- Ties the left and right landing hoops of a 108 kg drone together, so they don't spread on touchdown.
- Datum: midpoint between the hoops. Their tubes are 28 mm across, with centre lines at x ±238.
- A two-part clamp on each hoop grips a round 25 mm member from the hoop out to 62 mm from its centre line.
- One M4 screw crosses each clamp, square to both tubes, 50 mm from the hoop's centre line.
- Load: about 450 N along its length, either way, in a 2 g landing on ground that grips.
- Mud, stubble, spray chemicals.
- Quantity: 400 a year.

A straight member in two clamps needs no more than a sawn tube with two cross holes. Solid bar would fit the clamps too, but weighs 590 g against 133 g for 25 × 1.5 mm tube.

The wall is set by the screws, not the tube's own strength. If clamp friction is ignored, 450 N on one M4 screw through two walls presses 450 / (2 × 4 × 1.5) = 38 MPa, which 6061-T6 takes easily. Across the holes the pull is under 5 MPa.

At 444 mm long, each end stops 2 mm short of the hoop tube, so a long cut can't keep the clamp from closing. That leaves 46 mm inside each clamp. The screw holes are 4.5 mm, at x ±188, drilled through both walls in a jig so that they line up. Anodising covers the cut ends and holes.

The part in build123d (millimetres):

```python
"""Cross brace."""

from build123d import *

X = Vector(1, 0, 0)
Z = Vector(0, 0, 1)
CUT = Mode.SUBTRACT
SIDES = {1: "left", -1: "right"}
CLEAR = {3: 3.4, 4: 4.5, 5: 5.5, 6: 6.6, 8: 9}  # ISO 273 medium
LEAD_IN = 0.5
HOOP_X = 238
BRACE_D = 25
BRACE_WALL = 1.5
BRACE_GAP = 16
TEE_BOLT = 50


def cylinder(at, way, diameter, length):
    return Solid.make_cylinder(diameter / 2, length, Plane(origin=at, z_dir=way))


def cone(at, way, first, last, length):
    return Solid.make_cone(first / 2, last / 2, length, Plane(origin=at, z_dir=way))


def boss(at, way, diameter, length):
    add(cylinder(at, way, diameter, length))


def hole(at, way, diameter, depth, lead_in=False):
    add(cylinder(at, way, diameter, depth), mode=CUT)
    if lead_in:
        add(cone(at, way, diameter + 2 * LEAD_IN, diameter, LEAD_IN), mode=CUT)


half = HOOP_X - BRACE_GAP
with BuildPart() as brace:
    boss((-half, 0, 0), X, BRACE_D, 2 * half)
    hole((-half, 0, 0), X, BRACE_D - 2 * BRACE_WALL, 2 * half)
    for side in SIDES:
        hole((side * (HOOP_X - TEE_BOLT), 0, BRACE_D / 2), -Z, CLEAR[4], BRACE_D)

result = brace.part
```
